- Rests on the back of the forearm in a powered hand orthosis and anchors the wrist's linear actuator. 100 a year.
- Datum: 42 mm above the forearm's axis; x forward, y to the little finger, z up.
- Forearm with 3 mm of foam: a cylinder of radius 40 mm.
- Frame lever: a square socket, 9.3 mm across and 8.2 mm deep, its mouth at y −34.6, centred on x −2.5, z −6.8. An M2.5 screw comes through its floor.
- Actuator cradle: its underside has radius 42 mm about the forearm's axis. It is held at x 2 by two M3 screws, at y 11.3 (head on the arm's side, nut above) and y −14.2 (from above, into a 4 mm long insert), and slides 14 mm back. Round the screws its underside is recessed up to z 0.1, from y 7.1 to its edge at 16 and from its other edge at y −17.5 to −10.7, so that posts 7.6 and 6.2 mm across have room there as it slides.
- Muscle sensor, 22 × 14 × 4 mm, centred on x −13, y 0; it must stand 0.6 mm proud of the foam.
- Load: 75 N along x, at y −3.6, z 10.
- Sweat; worn for 45 minutes at a time.

The load sits 31 mm to the side of the socket's mouth, so the one arm to the lever sees 75 × 31 = 2.3 Nm. A 9 mm square spigot with the screw's hole in it bends at about 20 MPa. The load also sits 17 mm above the spigot's middle and twists it with 75 × 17 = 1.3 Nm, which is 8 MPa of shear; together they count as √(20² + 3 × 8²), about 25 MPa. Sintered PA12 stands 48 MPa, weighs little and can follow each forearm without tooling.

The leaf is 2 mm thick, 52 mm long and 61 mm wide, with large corner radii against the skin. From the spigot a boss flares from 12 to about 28 mm wide, which spreads the bending into the thin leaf. I cut this boss back to radius 42 where the cradle sits.

A 4 mm insert doesn't fit in a 2 mm wall, and a countersunk M3 head would leave almost nothing of it, so a small post thickens the leaf at each cradle screw. The sensor lies in a pocket 0.4 mm deep at the middle, which sets its height over the foam. Two more 3.4 mm holes stand in line with the through screw.

The part in CadQuery (millimetres):

```python
"""Rear cuff."""

from math import cos, radians, sin, sqrt
import cadquery as cq

INSERT_WALL = 1.0  # a heat-set insert's hole is this much over its thread
REAR_X = -118.5
EYE_FLOOR, EYE_SCREW = 3.2, 2.5  # an eye's floor, under its cuff's spigot, and the screw through it
CREST = cq.Vector(-116, 0, -5.2)
RADIUS, LENGTH, Y0, Y1, CORNER = 42, 52, -30, 31, 17
EYE_Z, EYE_R, EYE_OUTER, EYE_INNER = -12, 8, -46, -34.6
CUFF_WALL = 2
EMG = (22, 14, 4)  # dry-electrode module
EMG_X = -13  # from the rear cuffs' middle
BRACKET_HOLES, BRACKET_HOLE_Y, BRACKET_INSERT_Y = (-130, -114, -100), 11.3, -14.2
BRACKET_SLOT = 3.4
BRACKET_POSTS, BRACKET_POST_TOP = (7.6, 6.2), -5.1  # on the cuff, round the two screws: across


def polar(r, angle):
    return r * cos(radians(angle)), r * sin(radians(angle))


def sag(radius, y):
    return radius - sqrt(radius**2 - y**2)


def home(x, y, z):
    """From the origin that the lever's and the cradle's constants count from, 116 mm ahead of the brief's datum and 5.2 mm above it, to that datum, the cuff's own."""
    return cq.Vector(x, y, z) - CREST


def peg(point, d, length):
    """A cylinder down from a point."""
    return cq.Workplane("XY", origin=point).circle(d / 2).extrude(-length)


def countersink(point, thread, depth):
    """For ISO 10642, its head flush at the point."""
    head, shank = 1.12 * thread, (thread + 0.4) / 2
    return (
        cq.Workplane("XZ", origin=point)
        .polyline([(0, -3), (head, -3), (head, 0), (shank, head - shank), (shank, depth), (0, depth)])
        .close()
        .revolve(360, (0, 0), (0, 1))
    )


def cuff_leaf():
    plan = (
        cq.Workplane("XY", origin=(0, (Y0 + Y1) / 2, 1))
        .rect(LENGTH, Y1 - Y0)
        .extrude(-RADIUS)
        .edges("|Z")
        .fillet(CORNER)
    )
    leaf = (
        cq.Workplane("YZ", origin=(0, 0, -RADIUS))
        .circle(RADIUS)
        .circle(RADIUS - CUFF_WALL)
        .extrude(LENGTH, both=True)
        .intersect(plan)
    )
    return leaf.faces().sort(lambda f: f.Area())[-2:].edges().fillet(0.7)


def cuff_shell():
    """An upper cuff's leaf with the flared boss and square spigot that carry it."""
    eye = home(REAR_X, EYE_INNER, EYE_Z)
    side, depth = EYE_R + 1, EYE_INNER - EYE_OUTER - EYE_FLOOR
    root_y = -12
    root_z = -(sag(RADIUS, root_y) + 3.4)
    sections = []
    for share, flare, high, rise in ((0, 0, 12.4, 0), (0.2, 0.06, 12, 0), (0.45, 0.2, 11.5, 0.05), (0.72, 0.31, 9.5, 0.3), (1, 0.22, 4, 1)):
        centre = (eye.x, eye.y + share * (root_y - eye.y), eye.z + rise * (root_z - eye.z))
        sections.append(cq.Workplane("XZ", origin=centre).ellipse((12.4 + flare * LENGTH) / 2, high / 2).val())
    boss = cq.Workplane(obj=cq.Solid.makeLoft(sections))
    spigot = (
        cq.Workplane("XZ", origin=eye)
        .rect(side, side)
        .extrude(depth - 0.2)
        .edges("|Y")
        .fillet(1.2)
        .faces("<Y")
        .edges()
        .chamfer(0.4)
    )
    screw_hole = (
        cq.Workplane("XZ", origin=(eye.x, eye.y - (depth - 0.2), eye.z))
        .circle((EYE_SCREW + INSERT_WALL) / 2)
        .extrude(-6)
    )
    return cuff_leaf().union(boss).union(spigot).cut(screw_hole)


BRACKET_SCREW = home(BRACKET_HOLES[1], BRACKET_HOLE_Y, CREST.z - CUFF_WALL - sag(RADIUS - CUFF_WALL, BRACKET_HOLE_Y - 3))
BRACKET_SEAT = home(BRACKET_HOLES[1], BRACKET_INSERT_Y, BRACKET_POST_TOP)

# the bracket's seat
seat = (
    cq.Workplane("YZ", origin=(0, 0, -RADIUS))
    .moveTo(*polar(RADIUS, 95))
    .threePointArc(polar(RADIUS, 105.25), polar(RADIUS, 115.5))
    .lineTo(*polar(RADIUS + 6, 115.5))
    .threePointArc(polar(RADIUS + 6, 105.25), polar(RADIUS + 6, 95))
    .close()
    .extrude(LENGTH / 2, both=True)
)
part = cuff_shell().cut(seat)

for y, d in zip((BRACKET_HOLE_Y, BRACKET_INSERT_Y), BRACKET_POSTS):
    part = part.union(peg(home(BRACKET_HOLES[1], y, BRACKET_POST_TOP), d, 6))

arm_room = (
    cq.Workplane("YZ", origin=(0, 0, -RADIUS))
    .circle(RADIUS - CUFF_WALL - 0.02)
    .extrude(LENGTH, both=True)
)
emg_seat = cq.Workplane("XY", origin=(EMG_X, 0, -5)).box(
    EMG[0] + 0.4, EMG[1] + 0.4, 5 - (CUFF_WALL - 0.4), centered=(True, True, False)
)
part = part.cut(arm_room).cut(emg_seat)

part = part.cut(peg(BRACKET_SEAT, 3 + INSERT_WALL, 7))
part = part.cut(countersink(BRACKET_SCREW, 3, 8))
for x in BRACKET_HOLES[::2]:
    part = part.cut(peg(home(x, BRACKET_HOLE_Y, 0), BRACKET_SLOT, 12))

result = part
```
